A 5 g loudspeaker, 27 mm across and 5 mm deep, lies face up against the ceiling of a toy's plastic body, inside a locating ring. Something must keep it there when the toy is dropped; take 5 N on the middle of the speaker's back, which is a flat 17 mm magnet. Two moulded bosses stand on a line through the speaker's centre, 34.4 mm apart. Their ends are level with the magnet's back and take 2.3 mm self-tapping screws. The speaker's terminals sit to one side of that line and must stay free. The toy is used indoors, and 60,000 are made a year.

Since bosses and magnet end at one level, a flat bar across all three does the job, with no steps or hooks. It is 5.6 mm wide with round ends, narrow enough to pass beside the terminals.

Thickness comes from the drop. With 5 N in the middle of a 34.4 mm span, the moment is 43 N mm. At 2.2 mm thick the section modulus is 5.6 × 2.2² / 6 = 4.5 mm³, so the stress is about 10 MPa, low for ABS.

The two holes are 2.6 mm, clear of the 2.3 mm screws, with 1.5 mm of plastic at each side. The bar is injection moulded, and its flat shape lies wholly in one half of the mould. It is symmetrical end for end, so an assembler can't reverse it.

The part in OpenSCAD (millimetres):

```openscad
// Speaker clamp.

$fn = 96;

SIDES = [1, -1];
DRAFT = 1;
SMALL = 2.3;
CLAMP_SPAN = 34.4;
CLAMP_H = 2.2;
CLAMP_W = 5.6;
eps = 0.01;

module at_ends() {
    for (s = SIDES)
        translate([0, s * CLAMP_SPAN / 2, 0])
            children();
}

// Two round ends and their tangents, narrowing downwards.
module bar(wide, h) {
    hull()
        at_ends()
            translate([0, 0, -h])
                cylinder(h = h, r1 = wide / 2 - h * tan(DRAFT), r2 = wide / 2);
}

difference() {
    bar(CLAMP_W, CLAMP_H);
    at_ends()
        translate([0, 0, -CLAMP_H - eps])
            cylinder(h = CLAMP_H + 2 * eps, d = SMALL + 0.3);
}
```
